- Carries a pair of castors at one end of a 42 kg robot. The same piece should serve front and rear.
- Datum: on the floor, midway between the drive wheels. x is to the side and y is backward.
- Castors: 70 mm high, at x ±135, y −165. Each has a 60 mm square plate with four M6 holes on a 48 mm square. The wheel touches the floor 23 mm to one side of its swivel, in any direction. Castors are changed from below.
- The robot's base plate has its upper face 30 mm above the floor, with a 104 mm opening round each castor so that it can swivel. The deck is to be supported from that plate.
- The drive tyres reach forward to y −75.
- The body's shell is lowered over the deck. The ends of its hem opening are rounded to a radius of 264 mm about x ±12, y 6.
- Load: up to 204 N on each castor, when a push leaves the weight on two of them.
- Four screwed cable clips (M4) on top keep sensor leads away from the castors.
- 600 a year.

The castors are 70 mm high and the base plate is only 30 mm up, so their seat has to bridge over the openings. A flat plate on four 40 mm posts does this without a bend. It is laser cut from 4 mm S235 steel and powder coated.

The post holes are at x ±40, y −186 and x ±192, y −138, outside both swivel openings. With the wheel turned toward the middle, its 204 N acts 72 mm from one post and 80 mm from the other. That gives 204 × 72 × 80 / 152 = 7,730 N mm, or about 54 MPa where two nut holes leave 53.6 mm of the plate's 71 mm width. The worst is close to both wheels turned to the front, where they touch the floor at y −188, 2 mm ahead of the inner posts. If the posts only pull and push, each inner one then holds 204 × 50 / 48 = 212.5 N and each outer one pushes back with 8.5 N. The plate bends at the inner posts by 204 × 95 + 8.5 × 152 = 20,670 N mm, or about 120 MPa across the 64.4 mm beside a post hole. Wheels turned 17° outward from there raise this to 21,400 N mm, or about 125 MPa. That is little more than half the 235 MPa at which S235 yields, so 4 mm is enough.

Eight 8.7 mm holes take pressed-in M6 nuts, so castors unscrew from below without a spanner above. Four tapped M4 holes hold the cable clips. The plate is symmetrical about its middle, so the same piece, turned round, carries the rear pair.

The part in CadQuery (millimetres):

```python
"""Castor deck. x and y are the robot's; the underside is drawn on z = 0 and lies 70 mm above the floor."""

import cadquery as cq

CLEAR = {3: 3.4, 4: 4.5, 5: 5.5, 6: 6.6}
FRAME_NUT_HOLE = 8.7
PLATE_T = 4
CHASSIS_Y = 6
CASTOR_X = 135
CASTOR_Y = 171
CASTOR_H = 70
CASTOR_PITCH = 48
CASTORS = [(side * CASTOR_X, CHASSIS_Y + end * CASTOR_Y) for end in (-1, 1) for side in (1, -1)]
CASTOR_SCREWS = [[(x + i * CASTOR_PITCH / 2, y + j * CASTOR_PITCH / 2) for x, y in pair for i in (1, -1) for j in (1, -1)] for pair in (CASTORS[:2], CASTORS[2:])]
DECK_Z = CASTOR_H + PLATE_T
DECK_OUTLINE = [(202, -128), (202, -150), (170, -199)]  # the front deck; the rear one is the same piece, turned round
DECK_HOLES = [(side * x, y) for side in (1, -1) for x, y in ((40, -186), (192, -138))]
SMALL_P = 3
MIDDLE_P = 7
P_REACH = 8
OUTER_P_AT = (176, -158)
INNER_P_AT = (70, -142)


def mirrored(half):
    return half + [(-x, y) for x, y in half[::-1]]


def p_clip_at(bore, origin, to_screw, up):
    """A P-clip's bore and seat; its leads run along the seat's y."""
    return bore, cq.Plane(origin, to_screw, up)


def p_screw(clip, z=0.0):
    """The place of a P-clip's screw, z above its seat."""
    return clip[1].toWorldCoords((clip[0] / 2 + P_REACH, 0, z))


def p_holes(clips):
    return [p_screw(clip).toTuple()[:2] for clip in clips]


def on_deck(point, side, end):
    return side * point[0], CHASSIS_Y + end * (CHASSIS_Y - point[1]), DECK_Z


QUARTERS = [(side, end) for end in (-1, 1) for side in (1, -1)]
OUTER_PS = {(side, end): p_clip_at(SMALL_P, on_deck(OUTER_P_AT, side, end), (0, end, 0), (0, 0, 1)) for side, end in QUARTERS}
INNER_PS = {(side, end): p_clip_at(MIDDLE_P, on_deck(INNER_P_AT, side, end), (-side, 0, 0), (0, 0, 1)) for side, end in QUARTERS}
DECK_P_HOLES = p_holes([some[side, -1] for some in (OUTER_PS, INNER_PS) for side in (1, -1)])

deck = (
    cq.Workplane("XY")
    .polyline(mirrored(DECK_OUTLINE))
    .close()
    .extrude(PLATE_T)
    .edges("|Z")
    .fillet(8)
    .faces(">Z")
    .workplane(origin=(0, 0, PLATE_T))
    .pushPoints(DECK_HOLES)
    .hole(CLEAR[6])
    .pushPoints(DECK_P_HOLES)
    .hole(4)  # M4
    .pushPoints(CASTOR_SCREWS[0])
    .hole(FRAME_NUT_HOLE)
)

result = deck
```
